Braces tie neighbouring arms of a six-armed spraying drone together, and this part is the lower half of the collar that joins them to a 40 mm laminate arm tube. From the tube's axis and the collar bolts' plane, the upper half bears at the axis' height and takes M4 bolts 26.5 mm to each side; the braces' end fittings lie against this part from below, 4.5 mm under the axis, and are held by the same bolts and by an M3 screw each, 14 mm nearer the drone's centre, also at 26.5 mm. A brace can push or pull with 320 N at 60° to the tube, outdoors among farm chemicals; we make 1,800 a year.

Seen along the tube, everything this part does fits one outline: a half ring with two flat ears. So I extrude that outline in 6063-T6, saw it to length and only drill and tap it. It is then anodised, against the farm chemicals. At 1,800 a year the extrusion die is soon paid for, and milling from a block would waste most of the metal.

The ring is 2 mm thick on the 40 mm tube. The ears start 0.5 mm below the tube's axis, so a gap stays open to the upper half and the bolts can really squeeze the tube. They are 4 mm thick, which puts their undersides where the end fittings expect them and gives each M3 screw 4 mm of thread. A 1.5 mm radius eases the corner between ear and ring.

The length is 32 mm, mostly toward the drone's centre. It backs the end fitting at both of its screws, so the brace's slanting force can't twist it about a single bolt, and it spreads the grip along the laminate.

The part in CadQuery (millimetres):

```python
"""Collar saddle."""

import math

import cadquery as cq

CLEAR = {3: 3.4, 4: 4.5, 5: 5.5}
TUBE_D = 40  # outside of the arm tube, which comes ground to 0.04
COLLAR_R, COLLAR_BOLT_Y, COLLAR_HALF = 305, 26.5, 31
SADDLE_FROM, SADDLE_TO, SADDLE_D, SADDLE_TOP, SADDLE_EAR = 278, 310, 44, -0.5, 4
LUG_SCREW_R = 291


def half_collar(d, top, ear, start, length):
    """A half ring on the arm with two ears, seen along the arm."""
    plane = cq.Workplane("YZ", origin=(start, 0, 0))
    half_width = math.sqrt((d / 2) ** 2 - top**2)
    half = (
        plane.moveTo(-half_width, top)
        .threePointArc((0, -d / 2), (half_width, top))
        .close()
        .extrude(length)
    )
    ears = plane.center(0, top - ear / 2).rect(2 * COLLAR_HALF, ear).extrude(length)
    roots = cq.selectors.BoxSelector(
        (start, -d / 2, top - ear - 0.1), (start + length, d / 2, top - ear + 0.1)
    )
    bore = plane.circle(TUBE_D / 2).extrude(length)
    return half.union(ears).edges("|X").edges(roots).fillet(1.5).cut(bore)


saddle = (
    half_collar(SADDLE_D, SADDLE_TOP, SADDLE_EAR, SADDLE_FROM - COLLAR_R, SADDLE_TO - SADDLE_FROM)
    .copyWorkplane(cq.Workplane("XY"))
    .pushPoints([(0, s * COLLAR_BOLT_Y) for s in (1, -1)])
    .hole(CLEAR[4])
    .pushPoints([(LUG_SCREW_R - COLLAR_R, s * COLLAR_BOLT_Y) for s in (1, -1)])
    .hole(3)
)

result = saddle
```
